The part is the body of a drive tyre for a contest robot limited to 907 g. It runs indoors on tables. The datum is the tyre's inner face, on the wheel axis.

- It is bonded to a hub drum, 15.9 mm across, which reaches 30 mm into it. An 18 mm flange on the hub meets the inner face.
- A separate rubber tread, 1 mm thick and 33 mm wide, is wrapped round it. The rolling diameter over the tread is 64 mm.
- A frame rail stands 52 mm outboard of the datum. The finished wheel must slide 13 mm toward it to leave its shaft.
- Normal load is 2.2 N, or 39 N when someone leans on the robot.
- Twenty are needed a year, without a mould.

At this size the material decides the mass. The body holds about 100 cm³, which in solid rubber would be some 110 g per wheel. Foam weighs a fraction of that, and the separate tread provides the grip and takes the wear. Foam can also be turned from a block, so no mould is needed.

The outside is 62 mm, which the tread brings to 64 mm. The width is 35 mm. That leaves 17 mm to the rail for a 13 mm slide; at 40 mm wide the wheel could not come off its shaft.

The bore is 16 mm, giving the glue 0.1 mm on diameter. It is 30.5 mm deep, so the tyre seats on the flange before the drum touches bottom. The remaining 4.5 mm of foam covers the metal end of the hub. Both outer edges are rounded to 1 mm, just outside the tread. How far the foam flattens at 39 N has to be tested.

The model, in CadQuery:

```python
"""Tyre."""

import cadquery as cq

TYRE_D = 64
TYRE_W = 35
TYRE_EDGE = 1
TREAD_T = 1
TYRE_BORE = 16
TYRE_BORE_L = 30.5
CORE_D = TYRE_D - 2 * TREAD_T

result = (
    cq.Workplane("XY")
    .circle(CORE_D / 2)
    .extrude(TYRE_W)
    .edges("%CIRCLE")
    .fillet(TYRE_EDGE)
    .faces("<Z")
    .workplane()
    .hole(TYRE_BORE, TYRE_BORE_L)
)
```
